This plate ties together the two rods of a pneumatic cylinder and carries the machine builder's tooling on two M6 screws 82 mm apart. Taking the centre of its rear face as datum, the rods have 14.96 mm ends at 21 mm either side, which reach 3 mm into the plate and have M8 threads, and they must settle to the pitch of their fixed bores; when retracted, a stop pad 22 mm across enters at the centre until its face is 4.5 mm deep, and bulges as it takes 3 kN. The tool face must stay flat and free of screw heads under a push of 1,126 N, the outline stays within the 96 x 40 mm body behind it, and 1,000 plates are made a year.

Tooling is changed over the years, and steel threads stand that better than aluminium ones. The plate is S235, milled from flat bar to 94 x 38 x 17 mm and nickel plated.

The thickness adds up from the front: 8.5 mm of counterbore hides the M8 heads, 5.5 mm lies under them, and 3 mm is rod seat.

The seats differ on purpose. One is 15 mm and locates its rod with 0.04 mm of play. The other is 15.5 mm, so the second rod finds its own pitch before its screw is tightened; with two close seats, a pitch error beyond their play would force the rods against their bearings.

The stop recess is 24 mm across and 4.5 mm deep, which leaves 1 mm all round for the pad to bulge. Even if the whole 3 kN of a stop came from the two tool screws, 1.5 kN at 41 mm from the centre would bend the recessed section with about 58 MPa, well within S235.

The model, in CadQuery:

```python
"""End plate. The origin is the centre of the front face, which carries the tool; x runs rearward, so the brief's datum lies at x = 17. The near rod is at y = -21, the far one at y = 21."""

import cadquery as cq

bore_pitch = 42
plate_t = 17
plate_w = 94
plate_h = 38
bore_ys = (-bore_pitch / 2, bore_pitch / 2)
edge = 0.3
corner_r = 0.6
plate_chamfer = 0.5
seat_ds, seat_depth = (15, 15.5), 3  # the near rod is located, the far one settles to the bores
rod_screw_hole = 9
rod_screw_bore_d, rod_screw_bore_depth = 14, 8.5
tool_thread, tool_pitch = 6, 82  # two M6 for the work
tool_spot_d, tool_spot_depth = 18, 1.5
pad_room_d, pad_room_depth = 24, 4.5  # takes the stop pad, with room for it to bulge

plate = (
    cq.Workplane("YZ")
    .rect(plate_w, plate_h)
    .extrude(plate_t)
    .edges("|X")
    .fillet(corner_r)
    .edges("<X or >X")
    .chamfer(plate_chamfer)
    .faces("<X")
    .workplane(origin=(0, 0, 0))
    .pushPoints([(y, 0) for y in bore_ys])
    .cboreHole(rod_screw_hole, rod_screw_bore_d, rod_screw_bore_depth)
)
for y, seat_d in zip(bore_ys, seat_ds):
    plate = plate.faces(">X").workplane(origin=(plate_t, y, 0)).hole(seat_d, seat_depth)

plate = (
    plate.faces(">X")
    .workplane(origin=(plate_t, 0, 0))
    .hole(pad_room_d, pad_room_depth)
    .faces(">X")
    .edges("%CIRCLE")
    .filter(lambda mouth: mouth.radius() > corner_r)
    .chamfer(edge)
    .faces(">X")
    .workplane(origin=(plate_t, 0, 0))
    .pushPoints([(y, 0) for y in (-tool_pitch / 2, tool_pitch / 2)])
    .cboreHole(tool_thread, tool_spot_d, tool_spot_depth)
)

result = plate
```
